- Fixed base of a camera turret on an indoor robot. It carries the bearing on which a yoke and head of about 0.4 kg turn 90° each way.
- Datum: deck surface on the turn axis, z 0; angles from the robot's left, with 90° to the rear.
- Deck: Ø100 opening; M3 screws from below at radius 58.5, at 45°, 135°, 225° and 315°, in Ø8.1 recesses 1.6 deep.
- Bearing: 30 x 42 x 7, from z 32.4 to 39.4, put in from below.
- Servo bracket: three M3 screws from below at radius 27, at 30°, 150° and 270°, against z 32.4.
- Yoke: skirt of radius 63.8 to 65.8, starting at z 39.4. Inside it, stay below z 41.4 and clear of a Ø33.5 hub.
- Cables: a 16 wide ribbon and a thin lead drop at radius 44, at 254° and 286° with the head ahead, and swing with it.
- One a year.

The cables need a curved slot round the front. Over 90° each way they sweep from 164° to 376°, so I make the slot 232° long on its centreline and 19 mm wide for the 16 mm ribbon.

That slot cuts the bearing's seat free at the front and sides. Three ribs, 4 mm thick, carry it from the rear at 48°, 90° and 132°. They deepen toward the outer wall, and the outer two run into the rear screw posts.

One ring is wanted, so I print it in PETG, upside down, and then bore the seat to 41.91 mm for a light press on the bearing. That way up, the outer wall starts 2 mm above the bed and juts out 3 mm, so its edge is printed on support. A lip above stops the bearing as it is pushed in.

The outer wall ends 0.6 mm below the yoke. Inside it, a lip rises 1.4 mm into the skirt with 1 mm of room, which hides the gap. The screw posts end in Ø7.6 spigots that centre the ring on the deck, and brass inserts take the screws.

The model, in CadQuery:

```python
"""Turret ring. Here z is measured from the floor, so the deck, z 0 in the brief, lies at z 130."""

import math

import cadquery as cq

WALL = 2
LEAD_IN = 0.4
BOSS_D = 9
INSERT_DEPTH = 7
DECK = 130
TURRET_R, PAN_SEAM, RUNNING_GAP, RING_TOP = 65.8, 168.8, 0.6, 170.8
SIDE_GAP, PAN_PRESS = 1, 0.09  # room between turning prints, interference on the pan bearing
RIB_ANGLES, RIB_T, RIB_FOOT = (48, 90, 132), 4, 140  # the ring's ribs; the outer two run into its rear screw posts
RING_SCREW_R, RING_SPIGOT_D, RING_SPIGOT_H = 58.5, 7.6, 1.6
YOKE_Z = PAN_SEAM + RUNNING_GAP
PAN_OD = 42
PAN_W = 7
PAN_OUTER = 38.5
PAN_BEARING_Z = YOKE_Z - PAN_W
CABLE_ARC_R, CABLE_ARC_W, CABLE_ARC = 44, 19, 232  # passes the 16 mm ribbon either way round
BRACKET_SCREW_R = 27


def polar(radius, angle):
    return radius * math.cos(math.radians(angle)), radius * math.sin(math.radians(angle))


def bosses(radius, angle, count, d, start, end):
    """Cylinders around z, between two heights."""
    return cq.Workplane("XY", origin=(0, 0, start)).polarArray(radius, angle, 360, count).circle(d / 2).extrude(end - start)


def insert_holes(body, radius, angle, count, z, d=3, depth=INSERT_DEPTH):
    """Holes that go up from z, with a chamfered mouth."""
    below = cq.Workplane(cq.Plane(origin=(0, 0, z), xDir=(1, 0, 0), normal=(0, 0, -1)))
    # seen from below, angles run the other way
    return body.copyWorkplane(below).polarArray(radius, -angle, 360, count).cskHole(d + 1, d + 1 + 2 * LEAD_IN, 90, depth)


inner, spigot, under, seat = TURRET_R - WALL, TURRET_R - WALL - SIDE_GAP, RING_TOP - 2.2, (PAN_OD - PAN_PRESS) / 2
ring = (
    cq.Workplane("XZ")
    .polyline([
        (inner, DECK), (TURRET_R, DECK), (TURRET_R, PAN_SEAM), (spigot, PAN_SEAM), (spigot, RING_TOP), (PAN_OUTER / 2 + 0.5, RING_TOP),
        (PAN_OUTER / 2 + 0.5, YOKE_Z), (seat, YOKE_Z), (seat, PAN_BEARING_Z + 0.4), (seat + 0.4, PAN_BEARING_Z), (seat + 3, PAN_BEARING_Z),
        (seat + 3, under), (inner - 3, under), (inner, under - 3),
    ])
    .close()
    .revolve(360, (0, 0, 0), (0, 1, 0))
)

# ribs that carry the bearing's seat from the rear
rib = (
    cq.Workplane("XZ")
    .polyline([
        (seat + 2, PAN_SEAM), (seat + 2, PAN_BEARING_Z), (BRACKET_SCREW_R + 3, PAN_BEARING_Z),
        (inner + 1, RIB_FOOT), (inner + 1, PAN_SEAM),
    ])
    .close()
    .extrude(RIB_T / 2, both=True)
)
for angle in RIB_ANGLES:
    ring = ring.union(rib.rotate((0, 0, 0), (0, 0, 1), angle))

ring = ring.union(bosses(RING_SCREW_R, 45, 4, RING_SPIGOT_D, DECK - RING_SPIGOT_H, under + 1))
web = cq.Workplane("XY", origin=(RING_SCREW_R + 2.5, 0, DECK)).box(
    inner + 1 - (RING_SCREW_R + 2.5), 3, under - 0.5 - DECK, centered=(False, True, False)
)
for angle in (45, 135, 225, 315):
    ring = ring.union(web.rotate((0, 0, 0), (0, 0, 1), angle))
ring = ring.union(bosses(BRACKET_SCREW_R, 30, 3, BOSS_D, PAN_BEARING_Z, under + 1))

# the cables swing in this slot as the yoke pans
slot_in, slot_out = CABLE_ARC_R - CABLE_ARC_W / 2, CABLE_ARC_R + CABLE_ARC_W / 2
first, last = 270 - CABLE_ARC / 2, 270 + CABLE_ARC / 2
slot = (
    cq.Workplane("XY", origin=(0, 0, under))
    .moveTo(*polar(slot_out, first))
    .threePointArc((0, -slot_out), polar(slot_out, last))
    .tangentArcPoint(polar(slot_in, last), relative=False)
    .threePointArc((0, -slot_in), polar(slot_in, first))
    .tangentArcPoint(polar(slot_out, first), relative=False)
    .close()
    .extrude(RING_TOP - under)
)
ring = ring.cut(slot)

ring = insert_holes(ring, RING_SCREW_R, 45, 4, DECK - RING_SPIGOT_H)
ring = insert_holes(ring, BRACKET_SCREW_R, 30, 3, PAN_BEARING_Z)

result = ring
```
